Clamp springs 16 mm wide, which press a cable into a copper trough, turn about this axle. It spans two copper walls, each 1.9 mm thick and 16.4 mm apart, through 10 mm bores, and must stay in them while the loose insert is handled; between the walls a thin return spring with a 10.1 mm bore wraps round it, and from outside a 7.8 mm plastic spigot has to enter each end by 4.6 mm. The springs load it with up to 500 N while the clamp closes, the housing leaves 20.6 mm for its length, and 200,000 a year are needed.

A hollow axle is needed for the spigots, and a sprung one holds itself in the walls. I roll it from 0.91 mm stainless spring strip. The inner radius of 4.1 mm is 4.5 thicknesses, which the strip takes.

It is drawn as fitted: 10.05 mm outside, 0.05 mm over the bores, with a 1.2 mm slot. It is rolled a little more open, so it grips. The 8.2 mm bore clears the spigots.

The ends are square and the length is 20.2 mm, so the sleeve bears on the whole thickness of both walls: 250 / (10 x 1.9) = 13 MPa on the copper. A bought spring pin has tapered ends, which would miss walls this thin. Bending between the walls is slight: 500 N spread over 16 mm gives about 1,290 N mm and 24 MPa, with the slot at mid-height for a vertical load. Squashing counts for more, because the slot leaves only the wall opposite it to carry that load from top to bottom. At a lever of 4.57 mm this is 500 x 4.57 = 2,285 N mm on a section of 20.2 x 0.91² / 6 = 2.8 mm³, or about 820 MPa averaged over the length. The strip, 1.4310 +C1700, yields at about 1,500 MPa once stress relieved, so the sleeve holds with a factor of 1.8.

CAD program (FreeCAD, mm):

```python
"""Spring axle. As fitted, along x, with its slot toward -y."""

import FreeCAD as App
import Part
from FreeCAD import Vector

BAR_T = 1.9
BAR_INSIDE = 16.4
SPRING_AXLE = (10, 0.91)
AXLE_PRESS = 0.05
AXLE_WRAP = 345

d, wall = SPRING_AXLE
r_out = (d + AXLE_PRESS) / 2
r_in = r_out - wall
x_end = BAR_INSIDE / 2 + BAR_T

# Section of the wall, turned to one edge of the slot and revolved to the other
section = Part.Face(Part.makePolygon([
    Vector(-x_end, r_in, 0),
    Vector(x_end, r_in, 0),
    Vector(x_end, r_out, 0),
    Vector(-x_end, r_out, 0),
    Vector(-x_end, r_in, 0),
]))
section.rotate(Vector(0, 0, 0), Vector(1, 0, 0), -AXLE_WRAP / 2)
axle = section.revolve(Vector(0, 0, 0), Vector(1, 0, 0), AXLE_WRAP)

result = axle
Part.show(result)
```
